To be cleaned, the coolant tank of a slotting machine is dragged out on its feet by one person, and this is the handle for it. It is welded on midway along the tank's rear wall, which is 2 mm sheet, 540 mm wide and 136 mm high. A drain plug and a level gauge leave about 340 mm of width free there. The tank should be drained first, but someone will pull it full: about 65 kg, so allow 350 N straight out. A gloved hand must fit. It gets wet with coolant. Make 100 a year.

A hand in a glove sets the inside: 120 mm wide and 32 mm deep. The handle is a strip of 3 mm S235, 20 mm wide, laser-cut, rounded along its long edges and bent four times to a hat. It is welded on with the rest of the tank and coated with it, so no screw holes pierce a wall that holds coolant.

Taken as a simple beam with the pull spread over 120 mm, the grip sees 350 × 120 / 8 = 5,250 N·mm. Its section modulus is 20 × 3² / 6 = 30 mm³, or 29 with its edges rounded, so the stress is about 181 N/mm², below the steel's yield of 235. A 2 mm strip would reach 394 even with square edges, and bend.

The feet turn outward and reach 20 mm past the legs, which spreads the pull on the thin wall and leaves their edges open to the welder. Overall it is 166 mm long.

The laser leaves the strip's long edges square, and too sharp for a hand that pulls 350 N. So they are rounded to 1 mm, from end to end, before the strip is bent. That raises the stress in the grip only from 175 to about 181 N/mm².

The part in FreeCAD (millimetres):

```python
"""Tank handle, drawn lying down: the wall's outer face is z = 0, x runs along the wall and z straight out of it."""

import FreeCAD as App
import Part
from FreeCAD import Vector

TRAY_SHEET = 3
TANK_HANDLE = (120, 32, 20)
EDGE_R = 1  # of the strip's long edges, for the hand

span, high, wide = TANK_HANDLE
t = TRAY_SHEET
foot = span / 2 + t + wide

# The section of the bent sheet, with sharp corners
half = [(foot, 0), (span / 2, 0), (span / 2, high)]
other_half = [(foot, t), (span / 2 + t, t), (span / 2 + t, high + t)]
under = half + [(-x, z) for x, z in reversed(half)]
over = other_half + [(-x, z) for x, z in reversed(other_half)]
points = [Vector(x, -wide / 2, z) for x, z in under + over[::-1]]
section = Part.Face(Part.makePolygon(points + points[:1]))
handle = section.extrude(Vector(0, wide, 0))

# The bends: inside radius t, outside radius 2 * t
for radius, levels in ((t, (t, high)), (2 * t, (0, high + t))):
    bends = [
        e for e in handle.Edges
        if abs(e.CenterOfMass.y) < 1e-4
        and abs(e.CenterOfMass.x) < span / 2 + t + 0.01
        and any(abs(e.CenterOfMass.z - z) < 1e-4 for z in levels)
        and abs(e.BoundBox.YLength - wide) < 0.01
        and min(abs(abs(e.CenterOfMass.x) - x) for x in (span / 2, span / 2 + t)) < 1e-4
    ]
    handle = handle.makeFillet(radius, bends)

# The strip's long edges, rounded before it is bent; the ends of its feet stay square
long_edges = [
    e for e in handle.Edges
    if abs(abs(e.CenterOfMass.y) - wide / 2) < 1e-4
    and abs(e.CenterOfMass.x) < foot - 1e-4
]
handle = handle.makeFillet(EDGE_R, long_edges)

result = handle
Part.show(result)
```
